Cover the root of a robot hand's thumb, so that fingers, wires and held objects stay out of its hinge. The cover turns with the thumb's carrier about an upright axis in the palm. Datum: that axis, and the height above the wrist.

- Carrier: its arm's underside is at 45.3 mm, with M2 threads from below 12 and 18.5 mm out. Its foot, 12.4 mm wide, reaches down to 43.5 mm and 8.4 mm out. On one side of the arm, a cable clamp reaches 8.6 mm from the middle.
- Thumb: it leans outward by 29° and rocks 20° toward the palm, on a pin 11.5 mm out and 64.1 mm high. Its link, 16.6 mm wide, straddles the carrier there. Its shell is 23 mm wide, and its back runs 13 mm behind a centre line through the point 71 mm out and 122 mm high. The shell's lower edge is at 72.5 mm and must stay hidden.
- Palm: near the axis, fixed bearing blocks leave the heights from 42.4 to 71 mm free. The frame's wall stands 11.5 mm from the axis, toward the back of the hand.

It takes knocks and the push of held objects, but no drive load. 200 a year, indoors.

A leaning, rocking thumb needs a boot that is closed behind and below but open toward the palm and upward. Such a hollow shape, with a narrow neck, would need a costly mould. At 200 a year I print it from PA12 powder.

The body leans at 29° like the thumb and is 28 mm wide with 1.8 mm walls. Inside, that leaves 0.7 mm beside the shell and 0.8 mm behind it. It rises to about 97 mm at the thumb's centre line, well above the shell's edge.

A rigid sleeve alone would miss two needs. When the thumb rocks its full 20°, the gap behind it grows from 0.8 to about 17 mm at the rim: a fingertip would fit in, and be trapped as the thumb returns. Toward the palm the sleeve stops at 70 mm, so the shell's edge would show there, 2.5 mm above the neck and 6.5 mm at full rock. So a rubber gaiter joins the sleeve to the shell. It is a piece of its own, which I ask of the shell's designer, and the hand must not run without it. It is drawn on over the thumb's tip once the sleeve is screwed down.

Behind and beside the thumb the gaiter is folded, and glued to the shell 10 mm above the rim. Behind the thumb, it is 10 mm from the rim to that line at rest and 32 mm at full rock, so the folds give 22 mm. Along the sides the way at full rock shortens to 25 mm at their front edges, so the folds taper to 15 mm there. With more, the gaiter would hang slack at full rock, and a fingertip could push it into the gap. Rubber still yields a little, so the first one is to be pressed with a fingertip there. A groove 2 mm wide and 0.8 mm deep, 3 mm below the sleeve's rim, takes the gaiter's glued bead and leaves 1 mm of wall. Below that, the gaiter is glued along the edges of the sleeve's sides and neck.

Toward the palm the sleeve has no rim, and with the thumb swung fully sideways and rocked, only about 3 mm is left between shell and palm, too little for folds. There the gaiter is a plain 1 mm web from one neck wall to the other, 20 mm from the axis, and up to the shell's edge. That way grows from 5.3 mm at rest to 6.6 mm at full rock, so the web has 2 mm of slack. The link's two sides pass under it, and at full rock they rise almost 3 mm above the neck there. Two notches in the web's lower edge, 4 mm high and 3 mm wide, let them through.

Toward the axis it narrows to a neck 20.6 mm wide with 1.5 mm walls. The neck ends at 70 mm, 1 mm below the upper bearing block, and the floor at 43.5 mm clears the lower one by 1.1 mm.

The floor is 1.8 mm thick and lies flat under the carrier's arm, held by two countersunk M2 screws. A cut-out lets the carrier's foot through with 0.4 mm a side. Large outer radii, 11 mm along the back and 8 mm at the foot, keep objects from catching.

The model, in build123d:

```python
"""Thumb sleeve."""

import math
from build123d import *

def polar(radius, angle, about=(0, 0)):
    return about[0] + radius * math.cos(math.radians(angle)), about[1] + radius * math.sin(math.radians(angle))


M2_CLEAR = 2.2
M2_SINK = 4.5
SIDE_PLAY = 0.1
LEAN = 29
BEND_AT = (71, 122)
THUMB_FIRST = 30
CHANNEL_W = 12.6
CARRIER_W = CHANNEL_W - 2 * SIDE_PLAY
CARRIER_Z = (43.5, 70)
SLEEVE_SCREWS = [(0, 12), (0, 18.5)]
SLEEVE_W, SLEEVE_Y, SLEEVE_TOP, SLEEVE_R, SLEEVE_FOOT_R, SLEEVE_WALL = 28, (-7, 15.6), -28.5, 11, 8, 1.8
NECK_W, NECK_TOP, NECK_FLARE, NECK_WALL, NECK_BLEND = 20.6, 70, (15, 30), 1.5, 10
GAITER_GROOVE = (3, 2, 0.8)  # distance below the rim, width and depth
SIDE = Plane.YZ
UP, DOWN = (Align.CENTER, Align.CENTER, Align.MIN), (Align.CENTER, Align.CENTER, Align.MAX)


def belt(plane, *wheels):
    """The face inside a belt laid anticlockwise round wheels (x, y, r): r > 0 is a round, r < 0 a hollow, r = 0 a corner."""
    spans = []
    for (xa, ya, ra), (xb, yb, rb) in zip(wheels, wheels[1:] + wheels[:1]):
        way = math.degrees(math.atan2(yb - ya, xb - xa) + math.asin((ra - rb) / math.hypot(xb - xa, yb - ya)))
        spans.append((polar(ra, way - 90, (xa, ya)), polar(rb, way - 90, (xb, yb)), way))
    edges = []
    for (x, y, r), (_, arrives, way_in), (leaves, goes_to, way_out) in zip(wheels, spans[-1:] + spans, spans):
        if r:
            turn = (way_out - way_in) % 360 if r > 0 else -((way_in - way_out) % 360)
            edges.append(Edge.make_three_point_arc(arrives, polar(r, way_in + turn / 2 - 90, (x, y)), leaves))
        edges.append(Edge.make_line(leaves, goes_to))
    return plane * Face(Wire(edges))


def rounded(plane, *corners, grow=0):
    """The face inside corners (x, y, radius), listed anticlockwise, and grown all round."""
    wheels = []
    for before, (x, y, r), after in zip(corners[-1:] + corners, corners, corners[1:] + corners[:1]):
        way_in = math.degrees(math.atan2(y - before[1], x - before[0]))
        turn = (math.degrees(math.atan2(after[1] - y, after[0] - x)) - way_in + 180) % 360 - 180
        signed = math.copysign(r, turn)
        centre = polar((signed if r else -grow) / math.cos(math.radians(turn / 2)), way_in + turn / 2 + 90, (x, y))
        wheels.append((*centre, signed + grow if r else 0))
    return belt(plane, *wheels)


def box(plane, x0, x1, y0, y1, low_r=0, high_r=None):
    """A rectangle, with one radius at its two low corners and one at its two high ones."""
    high_r = low_r if high_r is None else high_r
    return rounded(plane, (x0, y0, low_r), (x1, y0, low_r), (x1, y1, high_r), (x0, y1, high_r))


def level(z):
    return Plane.XY.offset(z)


def countersinks(way, depth, *points):
    """Cuts holes for M2 countersunk screws whose heads lie at these points and face that way."""
    with Locations(*[Plane(p, z_dir=way) for p in points]):
        Cylinder(M2_CLEAR / 2, depth, align=DOWN, mode=Mode.SUBTRACT)
        Cone(0.5, M2_SINK / 2, M2_SINK / 2 - 0.5, align=DOWN, mode=Mode.SUBTRACT)
        Cylinder(M2_SINK / 2, 2.5, align=UP, mode=Mode.SUBTRACT)


LEANING = Pos(0, *BEND_AT) * Rot(-LEAN, 0, 0)


def upright(point):
    """A point of the leaning thumb, as (out from the swing axis, height)."""
    place = (LEANING * Pos(0, *point)).position
    return place.Y, place.Z


def sleeve_body(wall, neck_wall):
    """The sleeve's outside or, with its walls, the room in it, which is open toward the palm and upward."""
    half, neck, bottom, beyond = SLEEVE_W / 2 - wall, NECK_W / 2 - neck_wall, CARRIER_Z[0] + wall, 10 * bool(wall)
    with BuildPart() as body:
        extrude(box(Plane(LEANING).offset(SLEEVE_TOP + beyond), -half, half, -80, SLEEVE_Y[1] - wall, 0, SLEEVE_R - wall), -130)
        if not wall:
            chamfer(body.faces().sort_by(Axis(Plane(LEANING).origin, Plane(LEANING).z_dir))[-1].edges().sort_by(Axis.Y)[1:], 1)
        split(bisect_by=level(bottom))
        fillet(body.faces().sort_by(Axis.Z)[0].edges().sort_by(Axis.Y)[1:], SLEEVE_FOOT_R - wall)
        flare = [(neck, -beyond, 0), (neck, NECK_FLARE[0], 15), (half + 0.3, NECK_FLARE[1], 15), (half + 0.3, 100, 0)]
        extrude(rounded(Plane.XY, *flare, *[(-x, y, r) for x, y, r in flare[::-1]]), 150, mode=Mode.INTERSECT)
    return body.part


def gaiter_groove():
    """What the groove for the gaiter's bead takes from the sleeve, behind and beside the thumb."""
    below, width, depth = GAITER_GROOVE
    top, half, back = Plane(LEANING).offset(SLEEVE_TOP - below), SLEEVE_W / 2, SLEEVE_Y[1]
    with BuildPart() as groove:
        extrude(box(top, -half - 1, half + 1, -20, back + 1), -width)
        extrude(box(top, -half + depth, half - depth, -30, back - depth, 0, SLEEVE_R - depth), 2 * width, both=True, mode=Mode.SUBTRACT)
    return groove.part


with BuildPart() as sleeve:
    add(sleeve_body(0, 0))
    add(sleeve_body(SLEEVE_WALL, NECK_WALL), mode=Mode.SUBTRACT)
    out, high = upright((SLEEVE_Y[0], THUMB_FIRST))
    throat = (out - (high - NECK_TOP) * math.tan(math.radians(LEAN)), NECK_TOP, NECK_BLEND)
    extrude(rounded(SIDE, (-5, NECK_TOP, 0), throat, (out, high, 0), (-5, high, 0)), SLEEVE_W, both=True, mode=Mode.SUBTRACT)
    add(gaiter_groove(), mode=Mode.SUBTRACT)
    extrude(box(level(CARRIER_Z[0] - 1), -CARRIER_W / 2 - 0.4, CARRIER_W / 2 + 0.4, -5, CARRIER_W / 2 + 2.2, 2), 5, mode=Mode.SUBTRACT)
    countersinks((0, 0, -1), 3, *[(*p, CARRIER_Z[0]) for p in SLEEVE_SCREWS])

result = sleeve.part
```
